- A small quadcopter holds its height by a pressure sensor. This part keeps gusts from the propellers, and light, off the sensor's vent while slow pressure changes still get through.
- Datum: centre of the sensor's lid.
- Sensor: 2.5 × 2 mm, its lid 0.95 mm above the circuit board. The vent is 0.3 mm across, at (0.6, 0.4).
- Adhesive must stay clear of the vent.
- The shell's roof is about 9 mm above the lid. Nothing presses on the part.
- Indoor, dry; 100,000 a year.

Air has to pass slowly, so the answer is open-cell foam, cut on a steel-rule die.

I make it 4 mm square. That overhangs the lid by 0.75 mm on two sides and 1 mm on the others, so the vent stays covered when the pad is stuck on a little off centre, and there is a rim to glue round the lid's edge. The 3 mm thickness gives a gust some depth of foam to die out in, and still leaves about 6 mm below the roof, so nothing squeezes the cells shut. The corners are rounded by 0.5 mm. Being square, the pad can go on any way round.

The model, in CadQuery:

```python
"""Barometer pad."""

import cadquery as cq

PAD_W, PAD_H, PAD_ROUND = 4, 3, 0.5

result = (
    cq.Workplane("XY")
    .rect(PAD_W, PAD_W)
    .extrude(PAD_H)
    .edges("|Z")
    .fillet(PAD_ROUND)
)
```
